Design the guard that keeps weed, twigs and fingers out of a small boat's thruster, and smooths the flow into it. It lives under water, salt or fresh; 40 a year.

Datum: the thruster's axis and the flat front face of its nacelle, which is 42 mm across. The duct's front lip lies 36 mm aft of that face, between radii of 42 and 45 mm. The propeller's blades begin about 50 mm aft of the face. A pylon 12 mm thick rises from the top of the nacelle and rakes forward. The tunnel's sides are 54 mm from the axis, at its height.

Two M4 cap screws hold the motor. They enter from ahead, 13 mm to either side of the axis, with 9 mm washers. Each runs in a steel sleeve 6 mm across that stands 4.92 mm proud of the face, and is faced to suit the measured parts at fitting; the screws should hold the guard too.

The guard must be a fairing and a cage in one. Such a shape suits sintered PA12: no tooling for 40 a year, and no corrosion.

A rounded cone, 42 mm across at its base, carries the nacelle 24 mm forward. Eight ribs 2.5 mm thick run from it to the duct's lip, tied by three hoops. The inner and outer hoops are open over 45 degrees at the top, for the pylon; the middle one runs on to 1 mm from the pylon's sides. Twenty-eight thinner bars, four in each of the other seven bays, leave gaps of about 5 mm at the outer hoop.

Slim fingers set the spacing. Two bars in each bay would leave outer gaps of 9.5 mm, and without the inner hoop the openings next to the cone would be 11 mm. Behind slots this wide ISO 13857 asks for at least 80 mm; behind the outer gaps there are only some 20 mm, and behind the openings next to the cone some 40 mm. Three bars would leave 6.7 mm, for which it asks for 20 mm: no margin. Four bars stand 9 degrees apart, which is 6.8 mm at the outer hoop; less the bar's 1.8 mm, that leaves 5 mm. The inner hoop, 2.4 mm wide at a radius of 26.5 mm, leaves 4.3 mm to the cone's base and 5.5 mm to the middle hoop. Behind slots of up to 6 mm the standard asks for 10 mm, from the age of 14, so both places meet it.

Beside the pylon the slots would widen to some 9 mm if the middle hoop stopped at the ribs. As it runs on, the openings there stay under 8 mm; the standard asks for 20 mm behind them, and there are some 40 mm.

The screws sit in notches 9.6 mm wide, which clear the washers. The notches are open to the cone's flank, so no thin skin is left beside them. Under each washer 5 mm of nylon stands about 0.08 mm proud of the sleeve, so the screw nips the guard before the sleeve takes its preload. Holes of 6.3 mm pass the sleeves.

The part in CadQuery (millimetres):

```python
"""Intake guard. z runs aft along the thruster's axis and x points up; the nacelle's front face is at z = -14."""

import cadquery as cq

MOTOR_SCREW_PITCH = 26
TUBE_BACK = -3
NACELLE_FORE = -14
DUCT_FORE = 22
SLEEVE_D, MOTOR_GRIP = 6, 16  # steel sleeves take the motor screws' preload off the nylon
MOTOR_SCREW_SEAT = TUBE_BACK - MOTOR_GRIP
GUARD_NOTCH_W, GUARD_NOTCH_L, GUARD_NOTCH_DEPTH = 9.6, 8, 20  # room for each motor screw's head and washer in the intake guard's cone


def slab(points, thickness):
    """A plate through corners (x, z), centred on the XZ plane."""
    return cq.Workplane("XZ").polyline(points).close().extrude(thickness / 2, both=True)


def turn(body, angle):
    """A body turned about z."""
    return body.rotate((0, 0, 0), (0, 0, 1), angle)


cone = (
    cq.Sketch()
    .polygon([(0, -38), (13, -38), (21, -20), (21, NACELLE_FORE), (0, NACELLE_FORE), (0, -38)])
    .vertices(cq.selectors.NearestToPointSelector((13, -38, 0)))
    .fillet(12)
    .reset()
    .vertices(cq.selectors.NearestToPointSelector((21, -20, 0)))
    .fillet(14)
    .reset()
)
guard = cq.Workplane("XZ").placeSketch(cone).revolve(360, (0, 0, 0), (0, 1, 0))

rib = slab([(14, -27), (35, -9), (45, 15), (45, DUCT_FORE - 0.3), (41, DUCT_FORE - 0.3), (30, -6), (14, -20)], 2.5)
for i in range(8):
    guard = guard.union(turn(rib, 22.5 + 45 * i))

for r, z, start in ((26.5, -12.5, 22.5), (33.2, -5, 12.7), (43.3, 18, 22.5)):  # hoops, open at the pylon; the middle one ends 1 mm from its sides
    hoop = cq.Workplane("XZ").moveTo(r, z).rect(2.4, 4).revolve(360 - 2 * start, (0, 0, 0), (0, 1, 0))
    guard = guard.union(turn(hoop, start))

finger = slab([(32.6, -4.5), (34.2, -6.5), (44.2, 17), (42.4, 19)], 1.8)  # finger bars
for a in range(45, 360, 45):
    for b in (-13.5, -4.5, 4.5, 13.5):
        guard = guard.union(turn(finger, a + b))

notches = (  # the notches are open to the cone's flank, between two ribs
    cq.Workplane("XY", origin=(0, 0, MOTOR_SCREW_SEAT))
    .rarray(1, MOTOR_SCREW_PITCH + GUARD_NOTCH_L, 1, 2)
    .slot2D(GUARD_NOTCH_L + GUARD_NOTCH_W, GUARD_NOTCH_W, 90)
    .extrude(-GUARD_NOTCH_DEPTH)
)
screw_holes = (
    cq.Workplane("XY")
    .rarray(1, MOTOR_SCREW_PITCH, 1, 2)
    .circle(SLEEVE_D / 2 + 0.15)
    .extrude(-50)
)

result = guard.cut(notches).cut(screw_holes)
```
